The last pinion of a servo drives the output wheel, which has 40 teeth of module 0.4, 20° pressure angle and shift −0.3, with its axis 10.6 mm away. It turns on a fixed, ground 2.0 mm pin between a gear below, whose top is taken as zero, and a case boss at 5.7 mm; the output wheel spans 0.15 to 3.55 mm, and a steel wheel with a 5.0 mm round bore, 1.8 mm thick, must be fixed on it at 3.85 to 5.65 mm. That wheel has 45 teeth of module 0.3 and 20° pressure angle, and is driven on the side opposite the output wheel. In a stall it carries 0.45 N·m, at full speed it makes about 480 rpm, always greased, and 3,000 a year are wanted.

This pinion carries the highest tooth force in the train: 450 / 2.6 = 173 N. The centres give 2 × 10.6 / 0.4 − 40 = 13 teeth, and a shift of +0.3 strengthens their roots. Over the 3.4 mm mesh the bending stress is about 173 / (3.4 × 0.4 × 0.35) = 360 MPa, so I choose 16MnCr5, hobbed and case-hardened.

It is 5.6 mm long, with 0.05 mm free at each end. The bore is 2.02 mm over the full length, so 243 N of mesh load spreads to 243 / (2 × 5.6) = 22 MPa on the pin, and little play reaches the output. Both meshes push the same way: 173 + 450 / 6.75 = 240 N across the line of the axes, with (173 − 67) × tan 20° = 39 N along it. The wall under the tooth roots is 1.2 mm.

For the top 1.8 mm the teeth are cut down to a 5.03 mm stub. Their stumps grip the wheel's 5.0 mm bore, and the full teeth below make the shoulder it is pressed against. A sharp stub, 0.03 mm over size, would scrape that bore, so a 0.1 mm chamfer brings its end down to 4.83 mm as the lead-in for the press, and 1.7 mm is left to grip. The other rims and the pin's bore are broken by 0.1 mm too. The program leaves these edges out, so the drawing must call for them.

CAD program (CadQuery, mm):

```python
"""Third pinion.

The origin is the middle of its underside, 0.05 mm above the top of the gear below.
THIRD_Z, STACK_Z and THIRD_PINION_Z count from the underside of the servo's case.
"""

import math
import cadquery as cq

STAGES = [
    (0.3, 9, 44, 0.3, 0.018),
    (0.3, 12, 45, 0.4, 0.018),
    (0.3, 12, 45, 0.4, 0.012),
    (0.4, 13, 40, 0.3, 0.008),
]
PRESSURE_ANGLE = 20
PINIONS = [dict(module=m, teeth=small, shift=shift, backlash=backlash) for m, small, large, shift, backlash in STAGES]
THIRD_Z = 21.3
THIRD_FACE = 1.8
STACK_Z = THIRD_Z + THIRD_FACE
THIRD_PINION_Z = 17.5
LARGE_STUB_D = 5.0
STUB_GRIP = 0.03
STUB_LEAD_IN = 0.1  # chamfer of the stub's end, for the press
PIN_D = 2.0
THIRD_BORE = PIN_D + 0.02


def tip_d(module, teeth, shift, **_):
    return module * (teeth + 2 + 2 * shift)


def toothed(module, teeth, shift, backlash):
    """Outline of an involute gear, with one tooth on +X."""
    alpha = math.radians(PRESSURE_ANGLE)
    pitch_r = module * teeth / 2
    base_r, root_r = pitch_r * math.cos(alpha), pitch_r - module * (1.25 - shift)
    tip_r = tip_d(module, teeth, shift) / 2
    thickness = module * (math.pi / 2 + 2 * shift * math.tan(alpha)) - backlash

    def half_angle(r):
        roll = math.acos(min(base_r / r, 1))
        return thickness / (2 * pitch_r) + math.tan(alpha) - alpha - math.tan(roll) + roll

    def point(r, angle):
        return r * math.cos(angle), r * math.sin(angle)

    radii = [root_r + (tip_r - root_r) * k / 5 for k in range(6)]
    step = math.tau / teeth
    outline = cq.Workplane("XY")
    for k in range(teeth):
        middle = k * step
        rising = [point(r, middle - half_angle(r)) for r in radii]
        falling = [point(r, middle + half_angle(r)) for r in reversed(radii)]
        outline = (
            outline.spline(rising)
            .threePointArc(point(tip_r, middle), falling[0])
            .spline(falling)
            .threePointArc(point(root_r, middle + step / 2), point(root_r, middle + step - half_angle(root_r)))
        )
    return outline.close()


THIRD_PINION_L = STACK_Z - THIRD_PINION_Z
teeth = PINIONS[3]
length = THIRD_PINION_L
bore = THIRD_BORE
stub_r = (LARGE_STUB_D + STUB_GRIP) / 2
stub = (THIRD_PINION_L - THIRD_FACE, THIRD_PINION_L)

# Clears the teeth from around the stub and chamfers its end
stub_cutter = (
    cq.Workplane("XZ")
    .polyline([
        (stub_r, stub[0]),
        (tip_d(**teeth), stub[0]),
        (tip_d(**teeth), stub[1] + STUB_LEAD_IN),
        (stub_r - 2 * STUB_LEAD_IN, stub[1] + STUB_LEAD_IN),
        (stub_r, stub[1] - STUB_LEAD_IN),
    ])
    .close()
    .revolve(360, (0, 0), (0, 1))
)

gear = (
    toothed(**teeth)
    .extrude(length)
    .cut(stub_cutter)
    .faces(">Z")
    .workplane(origin=(0, 0, 0))
    .hole(bore)
)

result = gear
```
